A thermocycler's hot platen is pressed onto a plate by four springs. Between springs and platen sits this part, which must also keep the heat in. Datum: centre of the platen's back; z away from the platen, mm.

- Platen: 89 x 131, at up to 110 °C (152 in a fault); M3 screws come through it at (0, ±61.5).
- On its back lie a heater and insulation, together 76 x 108 x 3.5, to be enclosed. The insulation can be pierced.
- Springs: 12 outside, 10 inside, at (±26, ±34), 15 to 30 N each. They need seats at z 3.5, which puts them 11 from the pressure plate at z 14.5.
- M4 shoulder screws, shoulder 8 long, hold the pressure plate (3 thick) through the springs and allow it 5 of travel towards the platen.
- A 24 mm nut flange on the axis, with its screw heads, comes down to z 4.8; a 6 mm screw comes to z 2.5.
- Heater leads leave at (38.5, 0).
- 1,000 a year.

Holding springs 3.5 mm from a 110 °C plate without draining its heat calls for a plastic that stays stiff when hot. PPS-GF40 does, even at 152 °C. It is moulded as a shallow lid, 5.5 mm high with 2 mm walls and 1 degree of draft, and its 3.5 mm hollow takes heater and insulation.

The spring seats lie lower than the back, so each is a cup 2 mm deep, 12.6 mm wide, with a floor of 2 mm that dips into a hole in the insulation. In each cup stands a 9 mm post, 6 mm high, which guides the spring from inside and holds an M4 insert. Its top at z 9.5, with an 8 mm shoulder, leaves the 3 mm pressure plate exactly 5 mm of travel.

A 25 mm hole in the middle lets the nut's flange and the screw dip in. A 6 mm hole passes the leads, and two bosses with inserts take the platen's screws.

CAD program (FreeCAD, mm):

```python
"""Platen carrier. Insulating back of the platen, with the seats of its springs."""

import FreeCAD as App
import Part
from FreeCAD import Vector
from math import radians, tan

RIGHT, LEFT = -1, 1
SIDES = (RIGHT, LEFT)
WALL = 2
DRAFT = 1
PLATEN = (89, 131)
PLATEN_SCREW_Y = 61.5
CARRIER_H = 5.5
POST_H = 6
CUP = (16, 12.6, 2)
INSERT_DEPTH = 6
NUT = (24, 3, 9.9, 3.5)
POSTS = [(k * 26, s * 34) for k in SIDES for s in SIDES]
UP = Vector(0, 0, 1)
DOWN = Vector(0, 0, -1)
HEATER_LEAD_X = 38.5


def rect(x, y, z, r):
    """A rounded rectangle at height z, with half sizes x and y."""
    def corner(cx, cy, start):
        circle = Part.Circle(Vector(cx, cy, z), UP, r)
        return Part.ArcOfCircle(circle, radians(start), radians(start + 90)).toShape()

    def line(x1, y1, x2, y2):
        return Part.LineSegment(Vector(x1, y1, z), Vector(x2, y2, z)).toShape()

    u, v = x - r, y - r
    return Part.Wire([
        line(x, -v, x, v),
        corner(u, v, 0),
        line(u, y, -u, y),
        corner(-u, v, 90),
        line(-x, v, -x, -v),
        corner(-u, -v, 180),
        line(-u, -y, u, -y),
        corner(u, -v, 270),
    ])


def slab(x, y, height, r, draft):
    """A box on z = 0 with half sizes x and y and rounded upright corners; it narrows upwards by the draft."""
    inset = height * tan(radians(draft))
    bottom = rect(x, y, 0, r)
    top = rect(x - inset, y - inset, height, r - inset)
    return Part.makeLoft([bottom, top], True, True)


def rod(d, length, at=(0, 0, 0), way=UP, draft=0):
    if draft:
        return Part.makeCone(d / 2, d / 2 - length * tan(radians(draft)), length, Vector(*at), way)
    return Part.makeCylinder(d / 2, length, Vector(*at), way)


def carrier_hollow():
    height = CARRIER_H - WALL
    hollow = slab(PLATEN[0] / 2 - WALL, PLATEN[1] / 2 - WALL, height, 2, DRAFT)
    top_edges = [e for e in hollow.Edges if e.CenterOfMass.z > height - 0.01]
    hollow = hollow.makeFillet(0.6, top_edges)
    for x, y in POSTS:
        hollow = hollow.cut(rod(CUP[0], CUP[2], (x, y, height), DOWN, DRAFT))
    return hollow


carrier = slab(PLATEN[0] / 2, PLATEN[1] / 2, CARRIER_H, 4, DRAFT)
carrier = carrier.cut(carrier_hollow())
for s in SIDES:
    carrier = carrier.fuse(rod(7, CARRIER_H - WALL, (0, s * PLATEN_SCREW_Y, CARRIER_H - WALL), DOWN, DRAFT))
    carrier = carrier.fuse(rod(7, 2, (0, s * PLATEN_SCREW_Y, CARRIER_H), UP, DRAFT))
    carrier = carrier.cut(rod(4, INSERT_DEPTH, (0, s * PLATEN_SCREW_Y, 0)))
carrier = carrier.cut(rod(NUT[0] + 1, WALL, (0, 0, CARRIER_H), DOWN))  # lead screw and nut pass
carrier = carrier.cut(rod(6, WALL, (HEATER_LEAD_X, 0, CARRIER_H), DOWN))
for x, y in POSTS:
    carrier = carrier.cut(rod(CUP[1], CUP[2], (x, y, CARRIER_H), DOWN, DRAFT))
    carrier = carrier.fuse(rod(9, POST_H, (x, y, CARRIER_H - CUP[2]), UP, DRAFT))
    carrier = carrier.cut(rod(5, POST_H + 0.6, (x, y, CARRIER_H - CUP[2] + POST_H), DOWN))

result = carrier.removeSplitter()
Part.show(result)
```
